This is the rear cover of a robot joint, over its drive board. 200 a year. Heights are from the tops of three standoffs; x points toward the joint's side branch.

- The standoffs have M3 threads, on a 56 mm radius at 60°, 180° and 300° from x.
- The joint's barrel is 149 mm across, and the cover should continue it.
- A rubber gasket meets the cover on a slanted plane, 33.7 mm below the datum at x = −74.5 mm and 2.3 mm above it at x = +74.5 mm.
- The screws must pull down to a hard stop, so that gasket squeeze doesn't depend on the fitter. They have O-rings and 5.7 mm heads.
- Wires rise to 6 mm above the datum.
- On some joints a hose guide with a 96 x 16 mm foot is glued to the middle of the top.
- Dust, splashes and knocks; painted.

A light, tough, insulating shell over live electronics suits PC-ABS. It's moulded, since bosses, pockets and rounded shoulder then come in one shot.

The shell is about 2.5 mm thick. The side starts at the barrel's 149 mm and leans in by 0.012 mm per mm, which is the draft. It ends on the flat slanted plane, where the gasket bears. The top is 12.3 mm above the standoffs, so 9.8 mm is free inside. It stays flat out to 61 mm radius, enough for the hose guide's foot.

Three hollow bosses come down from the top to the standoffs. Each screw clamps the 2.5 mm floor of its boss against steel, so it can't bend the crown and the gasket always gets the same squeeze. The screw pockets are 6.4 mm wide at the bottom and open slightly upward to release from the mould. Their walls are about 1.5 mm, thinner than the shell, to limit sink marks. A shallow groove runs round the crown through the pockets.

The part in CadQuery (millimetres):

```python
"""Large cap. z = 0 is the front face of the joint's housing; the tops of the standoffs are at z = 167.7."""

import cadquery as cq

POSTS, POST_ANGLE = 3, 60  # standoffs under the board and the cap
SEAL_W = 4  # lip seals
PLATE_T = 4  # rear flange
BOARD_GAP, BOARD_T = 10, 1.6
CAP_WALL = 2.5

r = 74.5  # barrel
top = 180  # over the cap
cap_rim = (134, 170)  # the cap's slanted rim, opposite the branch and over it
boss_z = 30.5  # the flexspline's screwed face
cup = 45.6  # its length
motor = (100, 70, 56, 25)  # stator, air gap and rotor bore diameters, stack length
winding = 6
post_r = 56  # circle of the cap screws
post = 25  # standoff from board to cap

gear_z = boss_z + cup  # rear face of the circular spline
front_ball_z = gear_z + 1 + SEAL_W
floor_z = front_ball_z + 5
stack_z = floor_z + 1 + winding
plate_z = stack_z + motor[3] + winding + 3
deck_z = plate_z + PLATE_T
board_z = deck_z + BOARD_GAP
post_z = board_z + BOARD_T + post

CLEAR = {3: 3.4}


def slant(heights):
    low, high = heights
    return cq.Plane(origin=(0, 0, (low + high) / 2), xDir=(2 * r, 0, high - low), normal=(low - high, 0, 2 * r))


def cap_body(inset):
    """The cap rises from its slanted rim with a little draft and rounds over into a flat crown."""
    (low, high), body_r, body_top = cap_rim, r - inset, top - inset
    foot, shoulder, corner = ((body_r - 0.012 * (z - low), z) for z in (low - 1, high + 0.5, body_top))
    crown = (0.82 * body_r, body_top)
    pull = 4 * 0.7 / (3 * (1 + 0.7))  # how far the curve's handles reach towards the corner
    handles = [tuple(a + pull * (c - a) for a, c in zip(end, corner)) for end in (shoulder, crown)]
    return (
        cq.Workplane("XZ")
        .moveTo(0, low - 1)
        .lineTo(*foot)
        .lineTo(*shoulder)
        .bezier([shoulder, *handles, crown])
        .lineTo(0, body_top)
        .close()
        .revolve(360, (0, 0, 0), (0, 1, 0))
    )


def post_places(z):
    return cq.Workplane("XY", origin=(0, 0, z)).polarArray(post_r, POST_ANGLE, 360, POSTS)


def cones(z, bottom_r, top_r, height):
    cone = cq.Solid.makeCone(bottom_r, top_r, height)
    return post_places(z).eachpoint(lambda loc: cone.moved(loc), useLocalCoordinates=True)


above_rim = cq.Workplane(slant(cap_rim)).rect(400, 400).extrude(100)

# the line round the crown
line = cq.Workplane("XY", origin=(0, 0, top - 0.6)).circle(post_r + 0.6).circle(post_r - 0.6).extrude(1.6)

result = (
    cap_body(0)
    .cut(cap_body(CAP_WALL))
    .intersect(above_rim)
    .union(cones(post_z, 4.7, 4.9, top - 1.6 - post_z))
    .cut(post_places(post_z).circle(CLEAR[3] / 2).extrude(CAP_WALL))
    .cut(cones(post_z + CAP_WALL, 3.2, 3.56, 12))
    .cut(line)
)
```
